Design the outer body of a wind-cooled generator. It holds the stator, joins the two end plates and gets rid of 215 W to the passing wind.

Measure from its rear end face. The front plate's face lies at 185 mm. The steel stator core, 170.08 mm across, sits from 43 to 155 mm and enters from the front. The rear plate's spigot is 167.95 mm across and the front one's 170.95, each 4 mm long. Eight M8 tie rods run the full length on a 171 mm circle, at 22.5° and every 45° after; the core has 9 mm notches for them. A 4 mm wide key at 45° stands 1.5 mm out of the core.

Braking puts 125 N m between core and body. The end plates are 195 mm across and nothing should stand out past them. Outdoors, -20 to 40 °C. 1,500 a year.

Everything outside the bore runs straight from end to end, so I extrude one section in 6063-T6, saw it and bore it. Forty fins, 6.5 mm high and 2.5 mm thick, lie along the length between eight ribs, with tips on 194 mm.

The rod circle nearly coincides with the core's surface, so the rod channels open into the bore. They cut deep into the 5.5 mm wall. The ribs leave 7 mm outside each channel, and the wall beside it is thickened to 6.5 mm to lead the hoop load round.

The seat is bored to 170 mm. The 0.08 mm shrink gives about 0.08 / 170 x 69,000 = 32 MPa of mean hoop stress at 20 °C, and more at the channels and in frost. When warm the grip fades, so a groove 4.3 mm wide and 1.8 deep takes the key.

A 168 mm bore at the rear leaves a 1 mm step that stops the core. The front is opened to 171 mm, with a 2 mm cone that leads the core in.

CAD program (build123d, mm):

```python
"""Housing."""

from build123d import *

RIM = 3
HOUSING_L = 185
RODS, ROD_CIRCLE = 8, 171
ROD_START = 180 / RODS
TUBE_D, FIN_TIP_D, FIN_T, FIN_R, FINS_PER_BAY = 181, 194, 2.5, 0.8, 5
RIB_R = 8.5
RIB_FOOT_T, RIB_FOOT_W = 6.5, 23.5  # the wall is thicker where the hoop load goes round a rod
REGISTER_D, ENTRY_D, ENTRY_LEAD = 168, 171, 2  # the bore: a step stops the stator, a wider entry leads it to its seat
EDGE = 0.5
STATOR_D = 170
CORE_L = 112
CORE_Y = 46
STATOR_KEY_ANGLE = 45
HOUSING_KEYWAY_W, HOUSING_KEYWAY = 4.3, 1.8
CORE_END_Y = CORE_Y + CORE_L
ROD_HOLE = 9
OUTWARD = (Align.MIN, Align.CENTER)


def housing_section(bore):
    places = RODS * (FINS_PER_BAY + 1)
    with BuildSketch() as section:
        Circle(TUBE_D / 2)
        with Locations(*[Rot(0, 0, ROD_START + k * 360 / places) for k in range(places) if k % (FINS_PER_BAY + 1)]):
            with Locations((STATOR_D / 2, 0)):
                RectangleRounded((FIN_TIP_D - STATOR_D) / 2, FIN_T, FIN_R, align=OUTWARD)
        with PolarLocations(FIN_TIP_D / 2 - RIB_R, RODS, ROD_START):
            Circle(RIB_R)
        with PolarLocations(STATOR_D / 2, RODS, ROD_START):
            Rectangle(RIB_FOOT_T, RIB_FOOT_W, align=OUTWARD)
        fillet([v for v in section.vertices() if Vector(v).length < (TUBE_D + FIN_TIP_D) / 4], FIN_R)
        with PolarLocations(STATOR_D / 2 + HOUSING_KEYWAY, 1, STATOR_KEY_ANGLE):
            RectangleRounded(2 * HOUSING_KEYWAY_W, HOUSING_KEYWAY_W, EDGE, align=(Align.MAX, Align.CENTER), mode=Mode.SUBTRACT)
        Circle(bore / 2, mode=Mode.SUBTRACT)
        with PolarLocations((ROD_CIRCLE - ROD_HOLE) / 2, RODS, ROD_START):  # rod channels, open to the bore
            SlotCenterToCenter(ROD_HOLE, ROD_HOLE, mode=Mode.SUBTRACT)
    return section.sketch


with BuildPart() as housing:
    extrude(housing_section(REGISTER_D - 2 * EDGE), HOUSING_L)
    with BuildSketch(Plane.XZ):
        Polygon((0, 0), (REGISTER_D / 2 + EDGE, 0), (REGISTER_D / 2, EDGE), (REGISTER_D / 2, CORE_Y - RIM),
                (STATOR_D / 2, CORE_Y - RIM), (STATOR_D / 2, CORE_END_Y - RIM), (ENTRY_D / 2, CORE_END_Y - RIM + ENTRY_LEAD),
                (ENTRY_D / 2, HOUSING_L - EDGE), (ENTRY_D / 2 + EDGE, HOUSING_L), (0, HOUSING_L), align=None)
    revolve(axis=Axis.Z, mode=Mode.SUBTRACT)

result = housing.part
```
